- Stops a battery from rattling under the metal plate that clamps it, in a robot that is lifted, set down and knocked about.
- Battery top: 72 x 140, 620 g. The plate lies 4 mm above it, held there by fixed pillars.
- Datum: the battery's centre. Nuts 6.3 across hang 1.5 under the plate at X ±32, with cable ties beside them.
- The battery's lead rises at (22, -61), and a drying sachet lies on its top from Y 56 to 66.
- Knocks of about 5 g, so 30 N.
- Dry inside, ten a year.

The gap is fixed at 4 mm, but battery packs vary in height, so the pad has to be springy. I cut it from 6 mm foam: squeezed by a third, it still presses on a pack that is a little low.

It measures 44 x 90. That keeps it almost 7 mm inside the nuts under the plate, and it ends at Y ±45, short of both the lead and the sachet. Its 3,930 mm² spread a 30 N knock to under 0.01 MPa, but the squeeze itself presses harder, and all the time. So the foam must be a soft grade that takes 0.02 to 0.04 MPa when squeezed by a third: 79 to 157 N over the pad, which holds the battery down through the knock and is still gentle on the cells' wrapping. A firm sealing sponge, at 0.12 MPa, would press with 470 N and bow the plate. The corners are R6. A flat laser-cut blank needs no tool.

The model, in CadQuery:

```python
"""Battery pad, unsqueezed. Its underside, on z = 0, lies on the battery's top; X and Y count from the battery's centre."""

import cadquery as cq

DECK_R = 6
PAD = (44, 90, 6)

result = (
    cq.Workplane("XY")
    .box(*PAD, centered=(True, True, False))
    .edges("|Z")
    .fillet(DECK_R)
)
```
